We need a housing for the bearing beside a pinion, in the hand-driven tilt of a welding positioner.

- **Bearing:** sealed spherical roller 22206, 30 × 62 × 25 mm. Its pinion-side face stands 13 mm in front of the wall. It carries 16 kN radially, and 33 kN if the drive is forced.
- **Wall:** 15 mm thick, bored 76, with four M8 threads on a 98 circle at 45° to the vertical. The wall's front face is the datum.
- **Shaft:** a 36 mm collar comes up to the bearing from the front.
- **In front:** screw heads on a turning gear pass 17.6 mm from the wall.
- **Beside:** a stop lug's corner is 77 mm from the shaft's centre.

The bearing must not move toward the pinion. The air carries grinding dust. Yearly need: 100.

The bearing is 25 mm wide and the wall only 15, so the seat has to bridge the wall's front face. A flange 16 mm thick stands in front and a 12 mm spigot enters the bore. Together they hold the bearing over its full width, behind a 3 mm lip. The lip's 54 mm bore clears the 36 mm collar and still catches the outer ring.

The spigot is 75.95 mm in the 76 bore and takes the radial load, so the screws only clamp: 33 kN / (12 × 76) = 36 MPa. The seat is 61.98, a tight fit for the outer ring.

Only 1.6 mm remains between flange and passing screw heads. The M8 heads therefore sink into counterbores 9 mm deep. The 124 mm outside diameter surrounds these and stays 15 mm off the stop lug.

It is turned from hollow C45 bar, with spigot and seat in one chucking so that they run true to each other.

The model, in OpenSCAD:

```openscad
// Bearing flange. Z runs from its front face (z = 0) toward the wall, whose front face lies at z = 16.

$fn = 96;
eps = 0.01;

CLEAR = 9;   // M8
CBORE = 15;  // M8
LEAD_IN = 1;
FLANGE_D = 124;
FLANGE_T = 16;
FLANGE_SPIGOT = 76;
FLANGE_SPIGOT_LEN = 12;
FLANGE_PCD = 98;
FLANGE_LIP = 3;
FLANGE_LIP_D = 54;
FLANGE_CBORE = 9;
BEARING_D = 62;

FLANGE_END = FLANGE_T + FLANGE_SPIGOT_LEN;
FLANGE_FIT = FLANGE_SPIGOT - 0.05;  // f7
FLANGE_SEAT = BEARING_D - 0.02;     // N7

module circle_of(pcd, count, start = 0) {
    for (k = [0 : count - 1])
        rotate([0, 0, start + 360 * k / count])
            translate([pcd / 2, 0, 0])
                children();
}

// A section (r, z) to revolve about Z.
module half_section() {
    c = LEAD_IN;
    spigot = FLANGE_FIT / 2;
    seat = FLANGE_SEAT / 2;
    polygon([
        [FLANGE_LIP_D / 2, 0],
        [FLANGE_D / 2 - c, 0],
        [FLANGE_D / 2, c],
        [FLANGE_D / 2, FLANGE_T],
        [spigot, FLANGE_T],
        [spigot, FLANGE_END - c],
        [spigot - c, FLANGE_END],
        [seat + c, FLANGE_END],
        [seat, FLANGE_END - c],
        [seat, FLANGE_LIP],
        [FLANGE_LIP_D / 2, FLANGE_LIP]
    ]);
}

module counterbore_hole() {
    translate([0, 0, -eps])
        cylinder(d = CLEAR, h = FLANGE_T + 2 * eps);
    translate([0, 0, -eps])
        cylinder(d = CBORE, h = FLANGE_CBORE + eps);
}

difference() {
    rotate_extrude($fn = 192)
        half_section();
    circle_of(FLANGE_PCD, 4, 45)
        counterbore_hole();
}
```
